A rubber gasket separates the transformer's lid from its tank, and paint covers most of the rest. We need a sure electrical bond between the two, one per unit, 1,200 a year. If a 400 V terminal flashes over to the lid, the bond should carry 8 kA for one second.

An M8 stud points down from the lid's underside; take it as the datum. A second one is 40 further inward, under the tank's flange, where the seat is 11 lower. Both seats are bare steel. Each stud has a weld collar, 9 across and 0.8 high, at its root. The flange's edge lies 22 inward of the first stud. The lid ends 16 outward of it, and the tank's wall is 19 beyond the second. Rim clamps stand 32 to either side. Expect rain and frost.

Eight kiloamperes for a second decides the section. A copper strip 40 × 2 keeps 30 × 2 = 60 mm² beside its stud hole, so it carries 133 A/mm². It then warms by about 0.0055 × 133² = 97 K, which does it no harm. The width leaves 12 mm to the clamps on both sides.

The seats are 11 apart in height, so the strip is joggled by 11 and lies flat on both. Its upright part stands 3 mm off the flange's edge. With an inside bend radius of 2, the corner of the flange can't lift it off its seat.

The holes are 10, not 9, because they must drop over the weld collars. They lie 12 from the ends, which keeps the strip inside the lid's edge and off the tank's wall.

It is laser-cut and bent, which needs no die at 1,200 a year. Bare copper would make the steel that it touches rust faster in the wet; tin plating lessens that.

The model, in FreeCAD:

```python
"""Earth link. Bonds the cover to the tank across the gasket, at the back.
Origin in the middle of the tank, level with the cover's underside; +y points outward, and the first stud is at y = 254"""

import FreeCAD as App
import Part
from FreeCAD import Vector

FLANGE_R, FLANGE_T = 232, 5
COVER_Z = 1068
COVER_T = 5
RIM_GASKET_GAP = 6
LINK_W = 40
LINK_T = 2
LINK_END = 12
LINK_HOLE_D = 10
LINK_STUD_YS = (254, 214)
CEILING_Z = COVER_Z - COVER_T
FLANGE_Z = CEILING_Z - RIM_GASKET_GAP - FLANGE_T
LINK_LINE = [(y, z - CEILING_Z - LINK_T / 2) for y, z in ((LINK_STUD_YS[0] + LINK_END, CEILING_Z), (FLANGE_R + 4, CEILING_Z),
                                                          (FLANGE_R + 4, FLANGE_Z), (LINK_STUD_YS[1] - LINK_END, FLANGE_Z))]
STRIP_BEND_R = 2


def fillet_corners(shape, corners, radius):
    """Round the edges along x that pass through the given (y, z) corners."""
    edges = [e for e in shape.Edges
             if any(e.CenterOfMass.distanceToPoint(Vector(0, y, z)) < 0.001 for y, z in corners)]
    return shape.makeFillet(radius, edges)


# Edge view of the strip with sharp bends, half the thickness each side of the middle line
(y_top, z_top), (y_web, _), _, (y_low, z_low) = LINK_LINE
t = LINK_T / 2
outline = [(y_top, z_top + t), (y_web - t, z_top + t), (y_web - t, z_low + t), (y_low, z_low + t),
           (y_low, z_low - t), (y_web + t, z_low - t), (y_web + t, z_top - t), (y_top, z_top - t)]
points = [Vector(-LINK_W / 2, y, z) for y, z in outline]
part = Part.Face(Part.makePolygon(points + points[:1])).extrude(Vector(LINK_W, 0, 0))

# Inside and outside of the two bends
part = fillet_corners(part, (outline[2], outline[6]), STRIP_BEND_R)
part = fillet_corners(part, (outline[1], outline[5]), STRIP_BEND_R + LINK_T)

for y in LINK_STUD_YS:
    part = part.cut(Part.makeCylinder(LINK_HOLE_D / 2, z_top - z_low + 2 * LINK_T, Vector(0, y, z_low - LINK_T)))

result = part
Part.show(result)
```
